A touchscreen sits on a robot's thin plastic shoulder, and the plastic needs support from below. The screen must still lift off upward together with the shell, so nothing may tie it to this part. Datum: top face of the steel deck underneath; y = 0 on the robot's axis, front −y; sizes in mm.

The shoulder's inner face is a plane that drops toward the front at 14.5 degrees. At y = −64 it is 50 above the deck. Around that point four screw heads, 7.6 across and 2.2 high, stick out of it in a 75 square.

The deck has M4 threads at (±30, −131) and (±30, 13). Its front edge is at y = −140, and a column stands behind y = 30. The screen's lead comes down at x = 68, in a 24 mm hole. A hand may lean on the middle of the screen with 150 N. 300 a year.

The support is a table with a sloping top, and one strip of steel bent four times gives both legs and feet. I use 2 mm S235, laser-cut and powder coated.

The top lies flat against the shoulder's inner face. Four 10 mm eyes take the screw heads with 1.2 mm of play all round. They keep the screen from sliding, yet let it lift straight off.

The legs stand at y = −115 and y = −3, outside the eyes, and the feet turn outward so that their screws can be reached. The width is 100 mm, which leaves 6 mm to the hole for the lead.

With 150 N in the middle of a 116 mm span, the bending moment is 4.4 N m. On a section of 100 × 2 mm that gives 65 MPa, about a quarter of yield.

The model, in CadQuery:

```python
"""Screen bracket, as it stands in the robot: z counts from the floor, and the deck's top face is at z = 815."""

import math
import cadquery as cq


def sin(angle):
    return math.sin(math.radians(angle))


def cos(angle):
    return math.cos(math.radians(angle))


THIN_WALL = 3
CREASE_Y = -2
CREASE_Z = 845.5
TILT = 14.5
SHOULDER_H = 37
SCREEN_V = -55
VESA = 75
DECK = 5
SHEET = 2
TOP_DECK_Z = 810
TOP_DECK_TOP = TOP_DECK_Z + DECK
BRACKET_W = 100
BRACKET_LEGS = (-115, -3)
BRACKET_FOOT = 24
BRACKET_SCREW_X = 30
BRACKET_EYE = 10
CLEAR = {3: 3.4, 4: 4.5, 5: 5.5, 6: 6.6}  # clearance holes
CREASE = cq.Plane((0, CREASE_Y, CREASE_Z), (1, 0, 0), (0, -sin(TILT), cos(TILT)))

BRACKET_HOLES = [
    (s * BRACKET_SCREW_X, y)
    for y in (BRACKET_LEGS[0] - BRACKET_FOOT + 8, BRACKET_LEGS[1] + BRACKET_FOOT - 8)
    for s in (1, -1)
]

middle = CREASE.toWorldCoords((0, 0, SHOULDER_H - THIN_WALL - SHEET / 2))
(front, back), foot = BRACKET_LEGS, TOP_DECK_TOP + SHEET / 2


def side(s):
    """The corner points of the sheet's upper (s = 1) or lower (s = -1) side, in y and z."""
    d = s * SHEET / 2
    top = lambda y: middle.z + (y - middle.y) * sin(TILT) / cos(TILT) + d / cos(TILT)
    return [
        (front - BRACKET_FOOT, foot + d),
        (front - d, foot + d),
        (front - d, top(front - d)),
        (back + d, top(back + d)),
        (back + d, foot + d),
        (back + BRACKET_FOOT, foot + d),
    ]


def bend(body, corners, radius):
    """Round the edges along x that pass through the corners."""
    edges = [body.edges(cq.selectors.NearestToPointSelector((0, y, z))).val() for y, z in corners]
    return body.newObject(edges).fillet(radius)


upper, lower = side(1), side(-1)
bracket = cq.Workplane("YZ").polyline(lower + upper[::-1]).close().extrude(BRACKET_W / 2, both=True)
bracket = bend(bracket, [upper[1], lower[2], lower[3], upper[4]], SHEET)
bracket = bend(bracket, [lower[1], upper[2], upper[3], lower[4]], SHEET + SHEET)

screw_holes = (
    cq.Workplane("XY", origin=(0, 0, TOP_DECK_TOP))
    .pushPoints(BRACKET_HOLES)
    .circle(CLEAR[4] / 2)
    .extrude(SHEET)
)
vesa_holes = (
    cq.Workplane(CREASE)
    .workplane(offset=SHOULDER_H)
    .center(0, SCREEN_V)
    .rarray(VESA, VESA, 2, 2)
    .circle(BRACKET_EYE / 2)
    .extrude(-THIN_WALL - SHEET - 1)
)

result = bracket.cut(screw_holes).cut(vesa_holes)
```
